Floor of a high-pressure pump's cabinet; it carries motor and oil tank and closes the underside.
- Datum: cabinet's middle on the ground; x across, y to the rear.
- Rails below, 80 wide, tops at z = 120: sides at x = ±685; front and rear at y = ±540; cross rails at y = −419, −101 and 160.
- Corner posts fill x 645 to 745 and y 500 to 600 at each corner.
- Side panels at x = ±725, rear panel at y = 580.
- Door faces run from (±600, −600) to (±360, −735) and across, knees of radius 900, with edges folded 26 inward.
- A door post, 60 × 30, stands at x = 0, y = −708 to −678.
- Motor set, 300 kg, on two welded bars over the rails at y = −419 and −101.
- Full oil tank, 150 kg; M6 screws at (±580, 48) and (±580, 272).
- Earth points for the doors near (±620, −475).
- Oil drips, some water. 40 a year.

The heavy things already stand over rails, so the pan mainly ties the frame together and gives small parts a seat. One flat sheet of 6 mm S235, laser cut, does it without a bend.

It reaches x = ±703 and y = 568, so it lies 58 on the side rails and 68 on the rear one, with room for welds inside the panels. The corners are notched at least 2 clear of the posts.

The front edge repeats the doors' bow, 28 inside their outer face, which clears the folded edges. There the sheet runs 127 past the front rail, out to the door post that stands on it.

The widest gap between rails is 300, at the rear, and the tank's rear screws stand only 72 into it.

At 6 mm an M6 thread has six full pitches in the plate itself. The tank's four screws and the two earth screws at (±620, −475) therefore need no nuts, which nobody could reach once the pump stands on its floor.

CAD program (build123d, mm):

```python
"""Floor pan."""

import math
from build123d import *

X, Y, Z = Vector(1, 0, 0), Vector(0, 1, 0), Vector(0, 0, 1)
DOWN = (Align.CENTER, Align.CENTER, Align.MAX)
PUMP_HALF = 745
PUMP_DEEP = 600
PUMP_FOOT = 70
CORNER_TUBE = (100, 100, 5)
RAIL_TUBE = (80, 50, 5)
PAN = 6
BAY_X, BAY_Y = PUMP_HALF - CORNER_TUBE[0], PUMP_DEEP - CORNER_TUBE[0]  # the posts' inner faces
RAIL_W, RAIL_H = RAIL_TUBE[:2]
PAN_Z = PUMP_FOOT + RAIL_H + PAN
BOW = 135
BOW_HALF = 360
BOW_RADIUS = 900
DOOR_EDGE = 45
OIL_TANK_Y = 160
TANK_SCREWS = [(x, y) for x in (580, -580) for y in (112, -112)]
EARTH_X = 620
EARTH_Y = -475
EARTH_SCREWS = [(EARTH_X, EARTH_Y), (-EARTH_X, EARTH_Y)]


def facing(point, way=Z, across=None):
    """The plane at a point that looks one way."""
    way = Vector(way)
    return Plane(point, across or (Y if abs(way.X) > 0.9 else X), way)


def level(z, way=1):
    return facing((0, 0, z), Z * way)


def holes(face, spots, d, depth):
    if spots:
        with Locations([face.location * Pos(*spot) for spot in spots]):
            Cylinder(d / 2, depth, align=DOWN, mode=Mode.SUBTRACT)


def bow(inset, back):
    """The plan of the cabinet's front, from a line across it."""
    y = -PUMP_DEEP + inset
    return [(-BAY_X + DOOR_EDGE, back), (-BAY_X + DOOR_EDGE, y), (-BOW_HALF, y - BOW), (BOW_HALF, y - BOW), (BAY_X - DOOR_EDGE, y), (BAY_X - DOOR_EDGE, back)]


def bowed_plate(face, points, thick, radius=0):
    """A plate whose front follows the doors."""
    with BuildSketch(face) as outline:
        Polygon(*points, align=None)
        knees = lambda: [v for v in outline.vertices() if math.isclose(abs(v.X), BOW_HALF)]
        if radius:
            fillet([v for v in outline.vertices() if v not in knees()], radius)
        fillet(knees(), BOW_RADIUS)
    extrude(outline.sketch, thick, face.z_dir)


x, y = BAY_X - 2, BAY_Y - 2
with BuildPart() as pan:
    bowed_plate(level(PAN_Z - PAN), [*bow(28, -y)[:-1], (BAY_X - DOOR_EDGE, -y), (x + 60, -y), (x + 60, y), (x, y), (x, y + 70), (-x, y + 70), (-x, y), (-x - 60, y), (-x - 60, -y)], PAN)
    holes(facing((0, OIL_TANK_Y, PAN_Z)), TANK_SCREWS, 6, PAN)
    holes(level(PAN_Z), EARTH_SCREWS, 6, PAN)

result = pan.part
```
